A coloured cover on the outside of a toy robot's right thigh.
- Datum: hip axis at the split between the thigh's halves. All "out" sizes run from that split.
- The thigh's flat lies 8.7 mm out at the hip, plus 0.16 mm for each mm down.
- Holes in it: 2.4 mm, at 3 back and 9 down, and at 1 back and 30 down; 6 mm, at 3.1 forward and 17 down, which reaches the split.
- Behind that last hole, the inner half has a 4.15 mm seat, 1 mm deep, and a 2.3 x 8 mm tapping screw that comes from inside, its head 2.4 mm within the split.
- Hip screw: its 5 mm head is driven after the cover is on. The loose 8 mm washer under it, with its top 7.4 mm out, must not drop out before then.
- A child may pull outward on it with 70 N.
- No screw of its own may show outside. 100,000 a year.

With no visible screw allowed, the pad is pulled down from inside. A 5.5 mm stem reaches 11.4 mm to the split, ends in a 4 mm spigot and takes the screw in a 1.9 mm pilot. Two ribs, 1.1 mm thick at their edge, cross at the stem and spread its pull and any push from outside. Two 2.25 mm pegs stop the pad from turning.

A straight pull of 70 N at the stem is 70 / 20.9 = 3.3 MPa in the ABS round the pilot. On the screw's 4.7 mm of full thread it is 70 / (π x 2.3 x 4.7) = 2.1 MPa in shear. ABS bears about 40 MPa in tension and 20 in shear, so both hold.

But a child gets hold of the pad at an edge, not over its stem. A pull at the upper end pries on the lower one and about doubles both figures, which still hold. The hollow pad doesn't: just above the stem it must bear 70 x 20 = 1,400 N mm with a section modulus of only about 15 mm³, so its rim sees some 90 MPa and cracks. As drawn, the pad misses this need. It must be moulded solid, 4.2 mm thick: that gives about 20 x 4.2² / 6 = 59 mm³, and 24 MPa. It then cools more slowly and may sink a little.

Over the hip is a 5.3 mm hole. The 5 mm screw head passes through it, but the 8 mm washer can't. A 7.7 mm collar round the hole stands over the washer and keeps it in its recess.

The pad is a shallow tub of ABS, about 47 by 25 mm and 4.2 mm high, with a face of 1.6 mm. Its edges slope in, and five slanting grooves decorate it. Moulding it in colour saves painting.

The model, in CadQuery:

```python
"""Right thigh pad, drawn as the left one and mirrored. Its origin lies on the thigh's split, 142 mm below the hip axis; in the result -X is out, Y back and Z up."""

import math
import cadquery as cq

Z = cq.Vector(0, 0, 1)
WALL = 1.6
RIB = 1.1  # at its free edge
DRAFT = math.tan(math.radians(0.7))  # bosses, ribs and holes
FAR = 36  # deeper than any shell
SLIP = 0.15  # locating pegs and pins, on the diameter
PILOT_D = 1.9
SPIGOT_D, SPIGOT_H = 4, 1
PEG_D, PEG_H, PEG_POST_D = 2.4, 3.5, 3.4  # locating pegs of trim and shells
HIP_Z = 142
THIGH_X = 28
PAD_SLOPE, PAD_X = 0.16, 36.7  # the thigh's flat leans outward from this x at the hip; PAD_X and THIGH_X (the split) count from the robot's middle
PAD_PEGS = [(3, 133), (1, 112)]
PAD_SCREW, PAD_STEM_D = (-3.1, 125), 5.5  # from the thigh's inner side, through both its halves into the pad
PAD = [(-4, 148.7), (5, 148.7), (10.8, 144.3), (7.3, 108), (1.3, 102), (-9, 102), (-14.7, 108.5), (-14.3, 111.8), (-13.2, 114), (-12.5, 119.3), (-12.9, 121.8), (-9.8, 144.3)]
PAD_T, PAD_HOLE_D, PAD_GILLS = 4.2, 5.3, (131, 126.5, 122, 117.5, 113)  # the hip's screw is driven through that hole


def pad_face(z):
    """How far the flat under the pad lies from the thigh's seam."""
    return PAD_X - THIGH_X + PAD_SLOPE * (HIP_Z - z)


def rounded(ring, edge):
    """A closed polygon whose corners are arcs that begin edge from each corner."""
    cuts = []
    for before, at, after in zip(ring[-1:] + ring, ring, ring[1:] + ring[:1]):
        back = min(edge, 0.4 * (before - at).Length, 0.4 * (after - at).Length)
        cuts.append((at + (before - at).normalized() * back, at - before, at + (after - at).normalized() * back))
    edges = []
    for (a, way, b), (c, _, _) in zip(cuts, cuts[1:] + cuts[:1]):
        edges += [cq.Edge.makeTangentArc(a, way, b), cq.Edge.makeLine(b, c)]
    return cq.Wire.assembleEdges(edges)


def moved_in(points, gap):
    """An anticlockwise polygon with each side moved inward by the gap."""
    points = [cq.Vector(*p) for p in points]
    normals = [Z.cross((b - a).normalized()) for a, b in zip(points, points[1:] + points[:1])]
    return [p + (m + n) * (gap / (1 + m.dot(n))) for p, m, n in zip(points, normals[-1:] + normals[:-1], normals)]


def slab(points, levels, edge=0):
    """An anticlockwise outline of (y, z) points lofted through levels of (h, inset), counted from the flat under the pad; edge rounds its corners."""
    wires = []
    for h, inset in levels:
        ring = [cq.Vector(h + pad_face(p.y), p.x, p.y) for p in moved_in(points, inset)]
        wires.append(rounded(ring, edge) if edge else cq.Wire.makePolygon(ring, close=True))
    return cq.Workplane(obj=cq.Solid.makeLoft(wires, True))


def oblong(u0, u1, z0, z1):
    return [(u0, z0), (u1, z0), (u1, z1), (u0, z1)]


def stripe(a, b, wide):
    a, b = cq.Vector(*a), cq.Vector(*b)
    side = Z.cross((b - a).normalized()) * (wide / 2)
    return [(p.x, p.y) for p in (a - side, b - side, b + side, a + side)]


def rod(at, start, end, d, d_end=None):
    """A cylinder or cone along X, from start to end as counted from the point at."""
    foot = cq.Vector(*at) + cq.Vector(start, 0, 0)
    way = cq.Vector(math.copysign(1, end - start), 0, 0)
    if d_end:
        return cq.Workplane(obj=cq.Solid.makeCone(d / 2, d_end / 2, abs(end - start), foot, way))
    return cq.Workplane(obj=cq.Solid.makeCylinder(d / 2, abs(end - start), foot, way))


def post(at, d, start=-3, end=FAR):
    """A boss of diameter d at its point at, which widens by its draft toward X."""
    return rod(at, start, end, d + 2 * DRAFT * start, d + 2 * DRAFT * end)


def pin_hole(at, d, deep):
    """The hole that a core pin leaves: d across at its mouth, and tapered from there."""
    return rod(at, -4, 0, d).union(rod(at, 0, deep, d, d - 1.6 * DRAFT * deep))


def spigot(at):
    """The end of a pilot boss, which stands past the seam and locates the other half."""
    return rod(at, 0, -SPIGOT_H, SPIGOT_D, SPIGOT_D - 0.4).cut(rod(at, -2, 1, PILOT_D))


def peg(at, root):
    """A peg that slips toward -X into a hole of PEG_D, with a lead-in. It only locates."""
    tip = rod(at, 0.4 - PEG_H, -PEG_H, PEG_D - SLIP, PEG_D - 0.7)
    return rod(at, root, 0.4 - PEG_H, PEG_D - SLIP).union(tip)


def make_left_thigh_pad():
    pegs = [(pad_face(z), y, z) for y, z in PAD_PEGS]
    screw, hip = (0, *PAD_SCREW), (0, 0, HIP_Z)
    y, z = PAD_SCREW
    pilot = pin_hole(screw, PILOT_D, pad_face(z) + PAD_T - WALL)
    stem = post(screw, PAD_STEM_D, 0, pad_face(z) + 0.6).cut(pilot).union(spigot(screw))  # its boss reaches down to the thigh's seam

    outline = PAD[::-1]
    skin = slab(outline, [(-1, -0.1), (2.2, 0.3), (PAD_T, 2.2)], 3)
    for gill_z in PAD_GILLS:
        gill_y = (PAD[3][0] + PAD[6][0]) / 2 * (HIP_Z - gill_z) / (HIP_Z - PAD[3][1])
        gill = stripe((gill_y - 4.5, gill_z - 3), (gill_y + 4.5, gill_z + 3), 1.6)
        skin = skin.cut(slab(gill, [(PAD_T - 0.5, 0.25), (PAD_T + 1, -0.2)]))

    hollow = slab(outline, [(-2, 1.1), (1.5, 1.7), (PAD_T - WALL, 2.8)], 3)
    ribs = [oblong(y - RIB / 2, y + RIB / 2, PAD[4][1], HIP_Z - PAD_HOLE_D / 2 - 0.5), oblong(PAD[6][0], PAD[2][0], z - RIB / 2, z + RIB / 2)]  # they spread the screw's pull
    hollow = hollow.cut(post(screw, PAD_STEM_D))
    for at in pegs:
        hollow = hollow.cut(post(at, PEG_POST_D))
    for rib in ribs:
        hollow = hollow.cut(slab(rib, [(0.3, 0), (PAD_T, -0.1)]))
    hollow = (
        hollow.union(pilot)
        .cut(post(hip, PAD_HOLE_D + 2 * RIB))  # this collar keeps the hip's washer in its recess
        .union(rod(hip, 0, pad_face(HIP_Z) + PAD_T + 1, PAD_HOLE_D + 0.3, PAD_HOLE_D))
    )

    seam = cq.Plane(origin=(pad_face(HIP_Z) + 0.05, 0, HIP_Z), xDir=(0, 1, 0), normal=(1, 0, PAD_SLOPE))
    below = cq.Workplane(seam).rect(200, 200).extrude(-20)
    pad = skin.cut(hollow).cut(below).union(stem)
    for at in pegs:
        pad = pad.union(peg(at, root=0.8))
    return pad


piece = make_left_thigh_pad()

result = piece.mirror("YZ")
```
